The low-voltage board of a substation needs one bar where neutral and earth meet.

Positions are along the bar from the board's middle.

- The board's frame takes the bar at -500 and +500 mm, M10. The frame's sides leave 1040 mm between them.
- The transformer's neutral, a bar 38 mm wide, comes down behind it at +240 mm, M12.
- Four outgoing cables rise at -390, -230, +230 and +390 mm, each with an M10 neutral lug.
- The main earth lead comes from the floor at 0, M10.
- A surge lead rises on the left side of the board, a neutral and an earth lead for the instruments on the right: M8 lugs.
- Up to 577 A continuous; 9.6 kA for 1 s in a fault.
- Dry, ventilated room.
- Annual need: 150.

Every connection gets its own bolt, so one cable can come off without loosening another. That makes eleven holes in a row.

Aluminium 6101-T6 conducts well and is stronger and harder than the soft conductor grade. This helps a bar that is held only at its ends, 1 m apart, while lugs are tightened on it. At 38.1 x 9.53 mm it carries 577 A at 1.6 A/mm², and at 2.5 A/mm² beside the 13.5 mm neutral hole.

Most holes sit where their conductor arrives. The exception is the cable at +230 mm: the neutral bar covers +221 to +259 mm there, so this lug moves to +160 mm. The M8 holes are near the ends, at -458, +428 and +458 mm, beside the leads' way up the frame.

The bar is 1030 mm long, 15 mm beyond each end bolt, and fits between the frame's sides. It is sawn and drilled, with no bends.

CAD program (build123d, mm):

```python
"""PEN bar."""

from build123d import *

INCH = 25.4
FLAT_10 = 9.53
CLEAR = {5: 5.5, 6: 6.6, 8: 9, 10: 11, 12: 13.5, 16: 17.5, 20: 21}
LV_PITCH = 120
NEUTRAL_Y = 2 * LV_PITCH
BOARD_BOLT_Y = 500
LV_BAR_W = 1.5 * INCH
LV_BAR_T = FLAT_10
PEN_L = 2 * BOARD_BOLT_Y + 30
PEN_LUG_YS = (-390, -230, 160, 390)
BUS_TAP_Y = 458
PEN_TAP_YS = (-BUS_TAP_Y, 428, BUS_TAP_Y)
PEN_BOND = (1350, 0)
STANDING = (Align.CENTER, Align.CENTER, Align.MIN)
HANGING = (Align.CENTER, Align.CENTER, Align.MAX)


def holes(d, points, plane=Plane.XY, depth=None):
    """Holes at points of a plane: through, or so deep under it."""
    with Locations(*[plane * Pos(*point) for point in points]):
        if depth:
            Cylinder(d / 2, depth, align=HANGING, mode=Mode.SUBTRACT)
        else:
            Hole(d / 2)


def grid(xs, ys):
    return [(x, y) for x in xs for y in ys]


def both(value, middle=0):
    return (middle - value, middle + value)


PEN_HOLES = {12: [NEUTRAL_Y], 10: [*both(BOARD_BOLT_Y), *PEN_LUG_YS, PEN_BOND[1]], 8: PEN_TAP_YS}

with BuildPart() as bar:
    Box(PEN_L, LV_BAR_W, LV_BAR_T, align=STANDING)
    for d, xs in PEN_HOLES.items():
        holes(CLEAR[d], grid(xs, [0]))

result = bar.part
```
